A small brushed motor drives the first wheel of a servo's gear train through this pinion. Heights are in mm above the motor's face.

- Shaft Ø0.8, 2.8 long, with a Ø0.85 knurl from 0.8 to 1.35. The motor's bearing boss is 0.6 high.
- Wheel: 39 teeth, module 0.2, 25° pressure angle, profile shift -0.4, addendum 1.2 modules, tip Ø8.12. Its face runs from 1.7 to 2.5, at 4.8 centres.
- Reduction in this mesh: about 4.3:1.
- Up to height 1.5 the pinion stands in a Ø4.05 hole.
- 17,000 rpm, and 1.2 mN m at stall.
- It must not slip or split on the shaft.
- 200,000 a year, greased, indoors.

The centres and module leave 48 teeth for the pair, so the pinion has 9. A profile shift of +0.4 matches the wheel and thickens the small teeth.

Between root and bore the ring is only 0.31 thick, and a knurl forced into it could split it. So the pinion starts with a plain hub, Ø3.0 and 0.8 high. Pressed on to 0.7 above the motor's face, the hub holds the whole knurl and ends at 1.5, still 0.2 below the wheel. The teeth run on to 2.6.

The bore is 0.785, a light press on the plain shaft, and the knurl carries the torque. Tooth load at stall is only 1.2 / 0.9 = 1.3 N, so moulded acetal is enough and runs quietly. One mould half forms teeth and bore together, which keeps them concentric at this speed.

The model, in FreeCAD:

```python
"""Motor pinion. Its hub's underside lies on z = 0, which is 0.7 above the motor's face."""

import math
import FreeCAD as App
import Part
from FreeCAD import Vector

MESH_1 = (9, 39, 0.2, 1.2)
PRESSURE_ANGLE = 25  # degrees, as on the wheel
SHIFT, PINION_ADDENDUM, TIP_CLEAR, ROOT_R = 0.4, 0.85, 0.2, 0.4  # in modules; the pinions are shifted out, the wheels in
BACKLASH = 0.04
PRESS, BORE_LEAD_IN = 0.015, 0.1
MOTOR_PINION_H = 1.9
PINION_HUB_D = 3.0
PINION_HUB_H = 0.8
MOTOR_SHAFT_D = 0.8


def polar(radius, degrees):
    return Vector(radius * math.cos(math.radians(degrees)), radius * math.sin(math.radians(degrees)), 0)


def involute(teeth, module, shift, addendum, dedendum):
    """Outline of a spur gear with round roots and one tooth on +x."""
    pressure = math.radians(PRESSURE_ANGLE)
    pitch = module * teeth / 2
    base, tip, root = pitch * math.cos(pressure), pitch + module * (addendum + shift), pitch - module * (dedendum - shift)

    def half_tooth(radius):
        roll = math.acos(min(1, base / radius))
        at_pitch = (math.pi / 2 + 2 * shift * math.tan(pressure) - BACKLASH / module / 2) / teeth
        return math.degrees(at_pitch + math.tan(pressure) - pressure - math.tan(roll) + roll)

    foot = max(base, root + ROOT_R * module)
    flank = (foot, (foot + tip) / 2, tip)
    edges = []
    for middle in (k * 360 / teeth for k in range(teeth)):
        rising = [polar(r, middle - half_tooth(r)) for r in flank]
        falling = [polar(r, middle + half_tooth(r)) for r in reversed(flank)]
        next_foot = polar(foot, middle + 360 / teeth - half_tooth(foot))
        edges += [
            Part.Arc(*rising).toShape(),
            Part.Arc(rising[-1], polar(tip, middle), falling[0]).toShape(),
            Part.Arc(*falling).toShape(),
            Part.Arc(falling[-1], polar(root, middle + 180 / teeth), next_foot).toShape(),
        ]
    return Part.Face(Part.Wire(edges))


def pinion_outline(mesh):
    return involute(mesh[0], mesh[2], SHIFT, PINION_ADDENDUM, mesh[3] + TIP_CLEAR)


pinion = Part.makeCylinder(PINION_HUB_D / 2, PINION_HUB_H)
outline = pinion_outline(MESH_1).translated(Vector(0, 0, PINION_HUB_H))
pinion = pinion.fuse(outline.extrude(Vector(0, 0, MOTOR_PINION_H - PINION_HUB_H))).removeSplitter()

sink_r = MOTOR_SHAFT_D / 2 + BORE_LEAD_IN
pinion = pinion.cut(Part.makeCylinder((MOTOR_SHAFT_D - PRESS) / 2, MOTOR_PINION_H))
pinion = pinion.cut(Part.makeCone(sink_r, 0, sink_r))

result = pinion
Part.show(result)
```
